- The upright front wall of a robot's weather cover, with a camera looking through it.
- Datum: floor under the robot's centre; x across, y forward, z up.
- Top sheet: underside at z 472.5. Its front edge runs straight at y 596 between x ±49, then back toward y 548 at x ±207.5.
- Side sheets: outside at x ±207.5 up to z 402, then leaning inward by 25°.
- Front panel below: a lip with its top at z 373, ending 3 mm behind the cover's outline.
- Camera: a round bezel of 66 mm, centred at x 0, z 426.5, with its face at y 596. It stands on its own bracket, and the cover slides 2.2 mm forward off it before it is lifted.
- Sees water jets and light knocks; carries nothing.
- Yearly need: 100.

The top sheet's outline sets three facets, so the nose is one strip with two bends of about 17°. Laser cutting and a press brake do this without tooling. The sheet is 1.52 mm 5052-H32, which bends and welds well.

The strip runs from z 368 to just under the top sheet, with 0.1 mm left for the weld. Its lower edge hangs 5 mm below the top of the front panel's lip and covers that joint from the front. Above z 402 the ends of the outer facets are cut back to follow the leaning sides. Each is about 34 mm shorter at the top.

The camera hole is 68 mm, which leaves 1 mm all round the bezel. The nose therefore doesn't touch the camera, and a light knock on the cover doesn't turn it out of line.

The model, in build123d:

```python
"""Nose. Forward is -y here, so the brief's y 596 is y -596; heights are as in the brief."""

from math import atan2, cos, hypot, pi, radians, sin, tan
from build123d import *

SHEET, SHEET_R = 1.52, 1.6
COVER_X = 207.5
SKIRT_Z = 368
SHOULDER_Z = 402
DECK_Z = 474
LEAN = 25
CORNER_Y, TIP_X, TIP_Y = 548, 49, 596
WELD_GAP = 0.1
NOSE_CAMERA_Z, NOSE_BEZEL_D = 426.5, 66
DOWN = (Align.CENTER, Align.CENTER, Align.MAX)


def profile(points, plane=Plane.XY):
    """A closed outline. A third number rounds that corner, or chamfers it if negative."""
    with BuildSketch(plane) as sketch:
        with BuildLine():
            Polyline(*[p[:2] for p in points], close=True)
        make_face()
        for x, y, size in (p for p in points if len(p) == 3 and p[2]):
            corner = sketch.vertices().sort_by_distance((x, y, 0))[0]
            fillet(corner, size) if size > 0 else chamfer(corner, -size)
    return sketch.sketch


def skins(points, thickness, radius):
    """Both skins of a bent sheet whose metal lies to the left of the points. A third number is that bend's own inner radius."""
    ways = [atan2(b[1] - a[1], b[0] - a[0]) for a, b in zip(points, points[1:])]
    near, far = [], []
    for p, before, after in zip(points, ways[:1] + ways, ways + ways[-1:]):
        turn = (after - before + pi) % (2 * pi) - pi
        inner, reach = p[2] if len(p) == 3 else radius, thickness / cos(turn / 2)
        near.append((*p[:2], (inner + thickness * (turn > 0)) * bool(turn)))
        far.append((p[0] - reach * sin(before + turn / 2), p[1] + reach * cos(before + turn / 2), (inner + thickness * (turn < 0)) * bool(turn)))
    return near, far


def folded(points, plane, thickness=SHEET, radius=SHEET_R):
    near, far = skins(points, thickness, radius)
    return profile(near + far[::-1], plane)


def level(z):
    return Plane.XY.offset(z)


def holes(face, points, d, depth):
    with Locations(face):
        with Locations(*points):
            Cylinder(d / 2, depth, align=DOWN, mode=Mode.SUBTRACT)


def cover_x(z):
    return COVER_X - (z - SHOULDER_Z) * tan(radians(LEAN))


def make_tail():
    """Three upright facets, pointing to -y; the outer two are cut back to the lean of the flanks."""
    top = DECK_Z - SHEET - WELD_GAP
    run = hypot(COVER_X - TIP_X, TIP_Y - CORNER_Y) / (COVER_X - TIP_X)
    with BuildPart() as tail:
        line = [(-COVER_X, -CORNER_Y), (-TIP_X, -TIP_Y), (TIP_X, -TIP_Y), (COVER_X, -CORNER_Y)]
        extrude(folded(line, level(SKIRT_Z)), amount=top - SKIRT_Z, dir=(0, 0, 1))
        for side in (1, -1):
            along = Vector(side * (COVER_X - TIP_X), TIP_Y - CORNER_Y, 0)
            facet = Plane((side * COVER_X, -CORNER_Y, 0), along, along.cross(Vector(0, 0, 1)))
            extrude(profile([(0, SHOULDER_Z), (0, DECK_Z), ((cover_x(DECK_Z) - COVER_X) * run, DECK_Z)], facet), amount=5, both=True, mode=Mode.SUBTRACT)
    return tail.part


with BuildPart() as nose:
    add(make_tail())
    holes(Plane.XZ.offset(TIP_Y), [(0, NOSE_CAMERA_Z)], NOSE_BEZEL_D + 2, SHEET)

result = nose.part
```
